Each side of a robot's elbow needs a cover disc. It finishes the joint and fills the space under a metal flange. Twenty a year.

Measure from the outer face of the elbow's cheek, a flat Ø48 disc.
- A metal neck, Ø12, comes out of the middle. It ends in a flange, Ø14.5 and 1 mm thick, whose underside is 1 mm above the cheek. The flange keeps your disc in place.
- On the flange sits the head of an M8 screw, or on the other side its nut, 13 mm across flats. A socket wrench must fit round the nut.
- The screw's pull goes through the metal parts, so the disc carries no load worth counting.

People's hands come near the elbow, so avoid sharp rims.

With no load to carry, this is a simple print: PETG, flat on its back, with no supports.

The disc is Ø48 to match the cheek and 4.5 mm thick. A 2.4 mm chamfer takes the sharpness off the rim. In the middle a dish, Ø32 and 2.5 mm deep, gives a socket wrench about 9 mm all round the 13 mm nut.

The flange sinks into a 14.8 mm recess, 1 mm below the dish's floor, so its top lies flush. Under it stays a web exactly 1 mm thick, which fills the space to the cheek and is what holds the disc. The hole is 12.3 mm, an easy fit over the neck. One design serves both sides.

The part in CadQuery (millimetres):

```python
"""Elbow cap."""

import cadquery as cq

FIT = 0.3  # on the diameter of a printed pocket
LEAD_IN = 0.4
ELBOW_R = 24
CAP_T, CAP_EDGE, DISH_R, DISH_DEPTH = 4.5, 2.4, 16, 2.5
AXLE_NECK_D = 12
AXLE_FLANGE = (14.5, 1)


def seat(body, d, depth):
    """A bore with a lead-in chamfer at its mouth."""
    return (
        body.faces(">Z").workplane().hole(d, depth)
        .faces(">Z").edges(cq.selectors.RadiusNthSelector(0)).chamfer(LEAD_IN)
    )


cap = (
    cq.Workplane("XY")
    .circle(ELBOW_R).extrude(CAP_T)
    .faces(">Z").edges().chamfer(CAP_EDGE)
)
cap = seat(cap, 2 * DISH_R, DISH_DEPTH)
cap = (
    cap.faces(">Z").workplane().hole(AXLE_FLANGE[0] + FIT, DISH_DEPTH + AXLE_FLANGE[1])
    .faces(">Z").workplane().hole(AXLE_NECK_D + FIT)
)

result = cap
```
